Close the gear case on the side of a robot's wrist. Two spur gears run in oil behind the opening.

Datum: the rear gear's axis on the case's machined face, with X towards the front gear, 96 mm away. The opening is a 57 mm radius round the rear axis and a 49 mm radius round the front one, joined by tangents. The land outside it runs to 86 and 66 mm radius and is cut off straight at X = 156. Gears and shaft ends stay 4 mm below the face. The case has M6 threads, 14 deep, at (-64, ±38), (4, ±72), (76, ±60) and (141, ±31).

The cover carries no load, but plates may knock it, and it is hosed down. It must keep oil in and come off for inspection. We need 1,500 a year.

The cover needs a flat joint face, a tough body and no inner relief, because the gears already clear the face by 4 mm. I make it a plain plate, 10 mm thick, sand cast in A356. At 1,500 a year a simple pattern is enough.

The outline follows the land 1 mm inside its edge, so casting scatter does not leave the cover overhanging. Its sides lean 10° and the top edge has a 3 mm radius. They leave the sand easily, and the radius gives a plate no sharp corner to catch. The sides are still steep, so a plate that comes flat along the case is stopped by them and does not glance off.

The back is cast 3 mm proud and milled flat, and liquid gasket seals it. Eight 6.6 mm holes match the threads. Counterbores, 12 mm across and 5 deep, leave 5 mm under each head, so an M6 × 16 screw engages 11 mm. The heads then stand 1 mm proud.

A plain plate would have nothing to lift it off its gasket for inspection, and a blade driven into the joint would score the sealing faces. So two M6 threads go right through at (40, ±68), where they meet the solid land. Two of the cover's own screws, driven in there, reach 6 mm past its back and push it off. Between each thread and the opening, 11 mm of sealed land keeps the oil in.

CAD program (CadQuery, mm):

```python
"""Oval cover."""

import math
import cadquery as cq

CLEARANCE = {3: 3.4, 4: 4.5, 5: 5.5, 6: 6.6, 8: 9, 10: 11, 12: 13.5, 16: 17.5}


def polar(r, angle, centre=(0, 0)):
    return (centre[0] + r * math.cos(math.radians(angle)), centre[1] + r * math.sin(math.radians(angle)))


SWING_FACE = 156
CROSS_X = 96
OVAL, OVAL_THICK = (86, 66), 10  # rear and front radius
OVAL_SCREWS = [(x, side * z) for x, z in ((-64, 38), (4, 72), (76, 60), (141, 31)) for side in (-1, 1)]
OVAL_JACKS = [(40, -68), (40, 68)]  # two of the cover's screws push it off here, against the solid land


def oval(grow=0):
    """Two circles along X and the tangents between them, cut off flat at the front."""
    r0, r1 = OVAL[0] + grow, OVAL[1] + grow
    front = (CROSS_X, 0)
    a = math.degrees(math.acos((r0 - r1) / CROSS_X))
    b = math.degrees(math.acos((SWING_FACE + grow - CROSS_X) / r1))  # where the flat meets the front circle
    return (
        cq.Workplane("XY")
        .moveTo(*polar(r0, a))
        .threePointArc(polar(r0, 180), polar(r0, -a))
        .lineTo(*polar(r1, -a, front))
        .threePointArc(polar(r1, -(a + b) / 2, front), polar(r1, -b, front))
        .lineTo(*polar(r1, b, front))
        .threePointArc(polar(r1, (a + b) / 2, front), polar(r1, a, front))
        .close()
    )


outer = oval(-1).extrude(OVAL_THICK, taper=10).faces(">Z").edges().fillet(3)

cover = (
    outer.faces(">Z")
    .workplane(origin=(0, 0, 0))
    .pushPoints(OVAL_SCREWS)
    .cboreHole(CLEARANCE[6], 12, OVAL_THICK - 5)
    .faces(">Z")
    .workplane(origin=(0, 0, 0))
    .pushPoints(OVAL_JACKS)
    .hole(6)
)

result = cover
```
